A housing hangs on a 35 mm rail by a fixed hook and your moving catch. Datum: housing's middle, back of its foot; y along, z up, in mm. With the hook engaged, the other lip's edge is at y 17.3, and the lip fills z 4.0 to 5.0. The catch slides along y in a tunnel 14 wide, z 1.2 to 4.05; under the lip it rises to z 4.7, up to y 21.4. A pocket above it, y 24.6 to 36.6 and up to z 7.2, holds a 3 mm coil spring that pushes toward the rail with 3 to 6 N, 10.2 long at the inner stop.

It must snap over the lip when the housing is pushed on, leave no play on the rail, and draw back with a screwdriver outside the end wall, at y 39. -30 to +70 °C; 400,000 a year.

Acetal slides well on the housing without grease, and a flat slider moulds in two plates without side cores. It is 13.6 mm wide and 2.35 thick.

The nose reaches y 15.5, so it lies 1.8 mm under the lip at its inner stop. Its back is sloped, and the lip pushes it aside as the housing goes on.

To take up play, a 40° wedge 0.65 mm high stands on top. The lip presses the slider down to the tunnel's floor, up to 0.25 mm below its drawn place. Even there the wedge meets the lip's lower edge about 0.26 mm before the slider's stop, so the spring bears on the rail; the hold behind the lip is then about 1.5 mm.

A trough 3.4 mm wide on top takes the 3 mm coil. Its two ends are the stops and allow 2.6 mm of travel, 0.8 more than the lip needs. Outside the end wall, a tab has an eye of 5.5 x 2 mm for the screwdriver.

The part in build123d (millimetres):

```python
"""Rail latch."""

from math import radians, tan
from build123d import *

POLE = 18
LENGTH = 78
SIDE, DRAFT, PLAY = 2, 0.6, 0.2
WALL = 1.6
END_WALL = 2.3
HALF, END, INSIDE = POLE / 2, LENGTH / 2, POLE / 2 - SIDE
INNER_END = END - END_WALL
SLOPE = tan(radians(DRAFT))
RAIL_W = 35.4
RAIL_Z = 5
LIP_SLOT = 1.2
LATCH_REACH, LATCH_STROKE, LATCH_Z = 2.2, 2.6, (1.45, RAIL_Z - LIP_SLOT)
WEDGE_Y, WEDGE_L, WEDGE_H, WEDGE_ANGLE = 16.5, 1.9, 0.65, 40  # it meets the rail's lip before the latch meets its stop
LUG_Y, LUG_L, TAB_L, EYE_W, EYE_L = 24.6, 1.8, 4.5, 5.5, 2
COIL_D = 3
COIL_Y = LUG_Y + LUG_L
COIL_L = INNER_END - INSIDE * SLOPE - COIL_Y


def patch(a0, a1, b0, b1, mode=Mode.ADD):
    """A rectangle between limits, in the open sketch."""
    with Locations(((a0 + a1) / 2, (b0 + b1) / 2)):
        Rectangle(abs(a1 - a0), abs(b1 - b0), mode=mode)


def rounded(*points):
    """A polygon of (a, b) or (a, b, radius) corners, in the open sketch."""
    with BuildSketch() as shape:
        Polygon(*[p[:2] for p in points], align=None)
        for corner in points:
            if corner[2:]:
                fillet(shape.vertices().sort_by_distance(corner[:2])[0], corner[2])
    add(shape.sketch)


def both_ways(path):
    """A path from the middle outward, with its mirror image."""
    return [(-a, *rest) for a, *rest in reversed(path)] + path


low, high = LATCH_Z
nose, half, trough = RAIL_W / 2 - LATCH_REACH, INSIDE - PLAY, COIL_D / 2 + PLAY
with BuildPart() as latch:
    with BuildSketch(Plane.XY.offset(low)):
        rounded(*both_ways([(half, nose, 0.5), (half, END + TAB_L, 1.5)]))
        with Locations((0, END + PLAY + EYE_L / 2)):  # eye for a screwdriver
            RectangleRounded(EYE_W, EYE_L, 0.5, mode=Mode.SUBTRACT)
    extrude(amount=high - low)
    with BuildSketch(Plane.YZ):  # lead-in for the rail's lip
        Polygon((nose, low), (nose + LATCH_REACH, low), (nose, high - 0.35), align=None)
    extrude(amount=HALF, both=True, mode=Mode.SUBTRACT)
    with BuildSketch(Plane.YZ):  # wedge, which presses the rail against the fixed hook
        Polygon((WEDGE_Y, high), (WEDGE_Y + WEDGE_L, high), (WEDGE_Y + WEDGE_L, high + WEDGE_H),
                (WEDGE_Y + WEDGE_H / tan(radians(WEDGE_ANGLE)), high + WEDGE_H), align=None)
    extrude(amount=half - 1, both=True)
    with BuildSketch(Plane.XY.offset(high)):  # trough for the spring; its ends are the stops
        patch(-trough - WALL, trough + WALL, LUG_Y, COIL_Y + COIL_L - LATCH_STROKE - (trough + WALL) * SLOPE)
        patch(-trough, trough, COIL_Y, END, Mode.SUBTRACT)
    extrude(amount=COIL_D - 0.1)

result = latch.part
```
